The roof over a forklift driver hangs forward from two posts, and this member is its near edge, carrying the roof plate and one end of a front crossbar; we need 100 a year. With x from the load axle and z from the floor, it stands on a post tube 30 mm long and 60 mm wide, centred at x 1,247 with its top at z 2,004, the roof plate's underside is at z 2,104, and the crossbar meets its inner face from x 914 to 929. A 12 mm cable harness comes up inside the post and must leave on the inner side at x 1,140, z 2,034, and the worst load is half of a 1,400 kg load come to rest on the crossbar, 6.9 kN.

The harness has to turn a corner inside the member, so I use a closed tube: 100 × 50 × 4 mm in S355, sawn to length. Its 100 mm height fills the space between post and roof exactly.

The load acts 325 mm ahead of the post, so the moment is 6.9 × 0.325 = 2.24 kN·m. The weakest section is over the post, where a 20 mm hole in the bottom wall lets the harness in. There the section modulus is about 21,200 mm³ and the stress 106 MPa.

A second 20 mm hole, in the inner wall, lets the harness out. The rear end is cut square at x 1,270 and closed only by a rubber plug, so that fingers can guide the cable round the bend. The nose is mitred at 30°, with its long side under the roof.

CAD program (CadQuery, mm):

```python
"""Side beam. Lies along x; its nose is mitred.

x runs from the load axle; y = 0 and z = 0 are the middle of the tube, 2,054 above the floor, and +y is the inner side.
"""

from math import radians, tan
import cadquery as cq

GUARD_TOP = 2110
ROOF_T = 6
ROOF_Z = GUARD_TOP - ROOF_T
POST_TUBE_X = 1247
TUBE_T = 4
BEAM_H, BEAM_W, BEAM_X, BEAM_MITRE = 100, 50, 900, 30
BEAM_Z = ROOF_Z - BEAM_H / 2
BEAM_END = POST_TUBE_X + 23
HARNESS_HOLE = 20
HARNESS_X = 1140
HARNESS_Z = BEAM_Z - 20


lean = BEAM_H * tan(radians(BEAM_MITRE))


def rounded_bar(width, height, radius):
    return (
        cq.Workplane("YZ", origin=(BEAM_X - lean, 0, 0))
        .rect(width, height)
        .extrude(BEAM_END - BEAM_X + lean)
        .edges("|X")
        .fillet(radius)
    )


tube = rounded_bar(BEAM_W, BEAM_H, 2 * TUBE_T).cut(
    rounded_bar(BEAM_W - 2 * TUBE_T, BEAM_H - 2 * TUBE_T, TUBE_T)
)

mitre = (
    cq.Workplane("XZ")
    .polyline([(BEAM_X - lean, BEAM_H), (BEAM_X + lean, -BEAM_H), (BEAM_X - lean, -BEAM_H)])
    .close()
    .extrude(BEAM_W, both=True)
)
post_hole = (
    cq.Workplane("XY", origin=(POST_TUBE_X, 0, -BEAM_H))
    .circle(HARNESS_HOLE / 2)
    .extrude(BEAM_H)
)
side_hole = (
    cq.Workplane("XZ", origin=(HARNESS_X, 0, HARNESS_Z - BEAM_Z))
    .circle(HARNESS_HOLE / 2)
    .extrude(-BEAM_W)
)

result = tube.cut(mitre).cut(post_hole).cut(side_hole)
```
